Inside a power take-off, a fork carries a clutch collar 12 mm along its axis when a plate on the shift lever swings.

Datum: the collar's axis; u toward the output shaft, v toward the cover (mm).

- Collar groove: 8 wide, floor 81 diameter, rim 94.
- Rail: 15.9 diameter, parallel to the axis at u −6, v 79.2. The cover's bosses leave 62.4 for hub and travel together.
- Plate: v 77.3 to 81.2, pivoted at u 34, swinging 30 degrees each way. Its edge has a round notch of radius 12, centred 12 from the pivot, with a floor 11.25 from the pivot. The notch must drive the fork both ways and hold it at both ends.
- Notch centre and groove middle stay in one plane at both ends of travel.
- Fork and cover are fitted together, lowered onto the collar along a line 57 degrees from u toward v.
- Force 1.6 kN either way, in splash oil.
- Make 4,000 a year.

Prongs, hub and driving lug point three ways, which suits an investment casting. The steel is 42CrMo4, milled where it bears, with pads and lug hardened to 55 HRC.

The plate pushes the lug about 26 mm from the rail, so the hub must not jam. With a friction of 0.15 it would lock if shorter than 2 × 0.15 × 26 = 8 mm. It is 50.2 mm long, which still leaves room for the 12 mm of travel. The load acts about 70 mm from the rail. That does not lock the hub, but friction on the rail adds about 2 × 0.15 × 70 / 50.2 = 42% of the load to the push.

The prongs wrap 160 degrees. Staying under 180 lets the fork drop into the groove from the side. Only the last 20 degrees of each prong touch, as pads 7.8 mm thick with 0.1 mm of play on each side. The web between them is 7 mm.

The lug has a T-shaped head, 22.5 mm long and 4 mm thick, that fills the notch's width and clears its floor by 0.4 mm. Its 5.5 mm neck passes the notch's mouth at both ends of the swing.

CAD program (OpenSCAD, mm):

```openscad
// Shift fork.

$fn = 96;

COLLAR_D = 94;
STROKE = 12;
COVER_SEAT = 57.7;
GASKET_T = 0.5;
RAIL_Y = -6;
RAIL_H = 21;
RAIL_BORE = 16;
PIVOT_Y = 34;
SWING = 60;
RUN_PLAY = 0.05;
PLATE_H = 19.1;
PLATE_T = 3.9;
THROW = STROKE / 2 / sin(SWING / 2);  // from the pivot to the middle of the plate's round notch
JAW_R = 12;
JAW_FLOOR = 11.25;
JAW_PLAY = 0.4;

HUB_D = 22;
HUB_L = 50.2;
WEB_T = 7;
PAD_T = 7.8;

TONGUE_H = 12;
TONGUE_W = 5.5;
HEAD_T = 4;
HEAD_R = 1.5;
HEAD_AT = JAW_FLOOR + JAW_PLAY;
HEAD_W = 2 * (HEAD_R - RUN_PLAY + sqrt(pow(JAW_R - HEAD_R, 2)
    - pow(HEAD_AT + HEAD_T - HEAD_R - THROW * cos(SWING / 2), 2)));  // the notch holds the fork at both ends of its stroke

FORK_AIM = 45;
FORK_WRAP = 160;
PAD_ARC = 20;
FORK_INNER_R = 41.3;
FORK_OUTER_R = 44;
FORK_OFFSET = 8;
FORK_RAIL = [RAIL_Y, COVER_SEAT + GASKET_T + RAIL_H];

FORK_FN = 288;  // facets of the fork's large arcs
EPS = 0.1;

function spoke(r, degrees) = [r * cos(degrees), r * sin(degrees)];

// The part of the fork's outer disc between the first and last angle.
module sector(angles) {
    intersection() {
        polygon(concat([[0, 0]], [for (a = angles) spoke(COLLAR_D, a)]));
        translate(spoke(FORK_OFFSET, FORK_AIM))
            circle(r = FORK_OUTER_R, $fn = FORK_FN);
    }
}

module collar_bore() {
    circle(r = FORK_INNER_R, $fn = FORK_FN);
}

module web() {
    y = FORK_RAIL[0];
    h = FORK_RAIL[1];

    polygon([
        [y - 6, FORK_INNER_R + 1],
        [0, 0],
        spoke(FORK_OUTER_R + FORK_OFFSET - 2, FORK_AIM / 2),
        [y + 16, h - 14],
        [y + 12, h],
        [y - 6, h],
    ]);
}

// its head fills the plate's notch
module lug() {
    y = FORK_RAIL[0];
    h = FORK_RAIL[1];
    tip = PIVOT_Y - HEAD_AT;

    translate([0, h - RAIL_H + PLATE_H + PLATE_T, 0])
        rotate([90, 0, 0])
            linear_extrude(TONGUE_H)
                // rounds inner and outer corners alike
                offset(r = HEAD_R) offset(r = -2 * HEAD_R) offset(delta = HEAD_R)
                    polygon([
                        [y, -TONGUE_W / 2],
                        [tip - HEAD_T, -TONGUE_W / 2],
                        [tip - HEAD_T, -HEAD_W / 2],
                        [tip, -HEAD_W / 2],
                        [tip, HEAD_W / 2],
                        [tip - HEAD_T, HEAD_W / 2],
                        [tip - HEAD_T, TONGUE_W / 2],
                        [y, TONGUE_W / 2],
                    ]);
}

// The fork about the collar's axis, with stock on its pads.
module fork_casting(stock = 0) {
    pad_t = PAD_T + 2 * stock;

    // prongs and web
    linear_extrude(WEB_T, center = true)
        difference() {
            union() {
                sector([for (k = [-1:1]) FORK_AIM + k * FORK_WRAP / 2]);
                web();
            }
            collar_bore();
        }

    // pads
    for (start = [FORK_AIM - FORK_WRAP / 2, FORK_AIM + FORK_WRAP / 2 - PAD_ARC])
        linear_extrude(pad_t, center = true)
            difference() {
                sector([start, start + PAD_ARC]);
                collar_bore();
            }

    lug();

    translate([FORK_RAIL[0], FORK_RAIL[1], 0])
        cylinder(d = HUB_D, h = HUB_L, center = true);
}

difference() {
    fork_casting();
    translate([FORK_RAIL[0], FORK_RAIL[1], 0])
        cylinder(d = RAIL_BORE, h = HUB_L + 2 * EPS, center = true);
}
```
